A disruptor mount pans on a spindle, and this piece joins the two. Origin on the pan axis, x along the barrels.

- Spindle: 46 mm flange below, four M4 threads on a 32 mm circle at 45°.
- Barrel clamp on top: x 81 to 143, base 124 mm wide, M5 threads at x 92 and 132, y ±24.
- Terminal box on top: 44 × 42 mm, centred at x 36, held by M4 screws at (19, −16) and (53, 16).
- Fixed housing below: a 5 mm pin stands up at 33 mm radius, at 252.5° from the zero direction, ending 2 mm under the flange's top. Panning must stop at −45° and 190°.

The barrels weigh 4 kg, and their axes lie 43 mm above the clamp's base. A shot kicks with 1,000 N along x. Outdoors. 50 a year.

Spindle, clamp and terminal box bolt on from above or below, so a flat plate does it: 6061, 6 mm thick, laser-cut. It is as wide as the clamp's base in front, 124 mm, and tapers towards the spindle, where less is needed.

The kick bends it. 1,000 N acts 46 mm above the plate's middle: 46 N m. It lifts the front, so the two front spindle screws hold the plate down, and the weakest line crosses them at x 11.3. The plate is 65 mm wide there, and the countersinks leave about 47 mm at the top face. Taken through the whole thickness, that gives at most 46,000 / (47 × 6² / 6) = 163 MPa, against a yield of about 275.

The stops are two 5 mm dowels pressed into reamed holes at 33 mm radius and ±53.8°. They meet the housing's pin side on at −45° and 190°.

The four M4 screws into the spindle are countersunk, because the terminal box overlaps two of their heads. The box screws into threads in the plate; the clamp's screws come up from below through plain holes.

CAD program (CadQuery, mm):

```python
"""Pan table."""

import math
import cadquery as cq

BOTH = (-1, 1)
CLEARANCE = {3: 3.4, 4: 4.5, 5: 5.5, 6: 6.6, 8: 9}  # ISO 273, medium
DOWEL_PRESS = 0.02  # the hole that holds an m6 dowel is reamed so much under size
SUNK_HEAD = 2.24  # ISO 10642 head, in diameters


def polar(radius, degrees):
    return radius * math.cos(math.radians(degrees)), radius * math.sin(math.radians(degrees))


def circle_of(count, diameter, start=0):
    return [polar(diameter / 2, start + k * 360 / count) for k in range(count)]


def corners(x, y, centre=(0, 0)):
    return [(centre[0] + i * x, centre[1] + j * y) for i in BOTH for j in BOTH]


PAN_RANGE = (-45, 190)
PAN_STOP_R = 33
PAN_STOP = (5, 12)
PAN_PIN_TURN = 180 - (PAN_RANGE[1] - PAN_RANGE[0]) / 2 - 2 * math.degrees(math.asin(PAN_STOP[0] / 2 / PAN_STOP_R))
TABLE_SCREWS = circle_of(4, 32, 45)
TABLE_T = 6
CLAMP_X = 81
CLAMP_L = 62
OUTLET_X = 36
OUTLET_SCREWS = [(-17, -16), (17, 16)]
TABLE_OUTLINE = [
    (CLAMP_X + CLAMP_L, 62),
    (CLAMP_X - 12, 62),
    (-27, 13),
    (-27, -13),
    (CLAMP_X - 12, -62),
    (CLAMP_X + CLAMP_L, -62),
]
CLAMP_SCREWS = corners(20, 24, (CLAMP_L / 2, 0))
PIN_D = PAN_STOP[0] - DOWEL_PRESS

table = cq.Workplane("XY").polyline(TABLE_OUTLINE).close().extrude(TABLE_T)
table = table.edges("|Z and (not <X) and (not >X)").fillet(10)
table = table.edges("|Z and >X").fillet(3)
table = table.edges("|Z and <X").fillet(20)

# reamed seats have a lead-in
table = (
    table.faces(">Z")
    .workplane(origin=(0, 0, TABLE_T))
    .pushPoints([polar(PAN_STOP_R, s * PAN_PIN_TURN) for s in BOTH])
    .cskHole(PIN_D, PIN_D + 2 * 0.3, 90)
    .pushPoints(TABLE_SCREWS)
    .cskHole(CLEARANCE[4], SUNK_HEAD * 4, 90)
    .pushPoints([(CLAMP_X + x, y) for x, y in CLAMP_SCREWS])
    .hole(CLEARANCE[5])
    .pushPoints([(OUTLET_X + x, y) for x, y in OUTLET_SCREWS])
    .hole(4)
)

result = table
```
